Under the motor hood of a screwdriver head, a toothed belt drives the height axis. The hood's rear has an opening for cables, and a finger put through it must not reach the belt.

Heights are from the motor plate's top, depths from its two M4 threads, which are 24 mm apart across the head.

- Pulley and belt: up to 16.7 mm high, ending 23.5 mm in front of the threads.
- A cable arm's foot already lies on the threads. It is 3 mm thick and reaches 7 mm to the front and rear; the same screws should hold both parts.
- Hood: 77.6 mm wide and 19.8 mm high inside. It is lifted off upward for service.
- Opening: 54 mm behind the threads.
- A finger's push is taken as 50 N.
- Dry workshop air; the part is hidden in use.
- Yearly need: 600.

A small wall between opening and belt is all that is needed. The guard is an angle of 1.21 mm galvanised sheet, laser-cut, folded once and tumbled. It is out of sight, so the zinc is finish enough.

The foot lies on the cable arm and shares its two screws. The wall stands 10 mm in front of them, 13.5 mm behind the pulley. There the bend lies just before the arm's edge, so the foot sits flat.

The wall is 74 mm wide and ends 18.6 mm above the motor plate, higher than the pulley. It leaves 1.8 mm to the hood at each side and 1.2 mm at the top: too little for a finger, but enough for the hood to lift off freely.

A push of 50 N at the upper edge bends the foot at its screw holes with 50 × 15 / 15.9 = 47 MPa, which the sheet bears without setting.

The part in CadQuery (millimetres):

```python
"""Belt guard. Keeps fingers that come through the hood's cable opening from the Z belt.

The motor plate's top lies at z = 274 and its two threads at y = 192; y runs to the rear.
"""

import cadquery as cq

SKIN = 1.21
CLEARANCE = {3: 3.4, 4: 4.5, 5: 5.5, 6: 6.6, 8: 9}


def pair(half, middle=0):
    return (middle - half, middle + half)


HEAD_HALF = 40
HEAD_TOP = 295
SPINE_Z = (-43, 268)
MOTOR_PLATE_T = 6
RETAINER_T = 3.04
CHAIN_ARM_FIX = [(x, 192) for x in pair(12)]
ARM_TOP, ARM_FOOT = SPINE_Z[1] + MOTOR_PLATE_T + RETAINER_T, pair(7, CHAIN_ARM_FIX[0][1])

front, rear = ARM_FOOT[0] - 3, ARM_FOOT[1]
top = HEAD_TOP - 2 * SKIN

# Sheet bent to an inside radius of its own thickness
guard = (
    cq.Workplane("YZ")
    .polyline([
        (front, top),
        (front, ARM_TOP),
        (rear, ARM_TOP),
        (rear, ARM_TOP + SKIN),
        (front + SKIN, ARM_TOP + SKIN),
        (front + SKIN, top),
    ])
    .close()
    .extrude(HEAD_HALF - 3, both=True)
    .edges("|X and <Y and <Z")
    .fillet(2 * SKIN)
    .edges(cq.selectors.NearestToPointSelector((0, front + SKIN, ARM_TOP + SKIN)))
    .fillet(SKIN)
)

# The clearance holes of the chain arm's screws
holes = (
    cq.Workplane("XY", origin=(0, 0, ARM_TOP - 1))
    .pushPoints(CHAIN_ARM_FIX)
    .circle(CLEARANCE[4] / 2)
    .extrude(SKIN + 2)
)

result = guard.cut(holes)
```
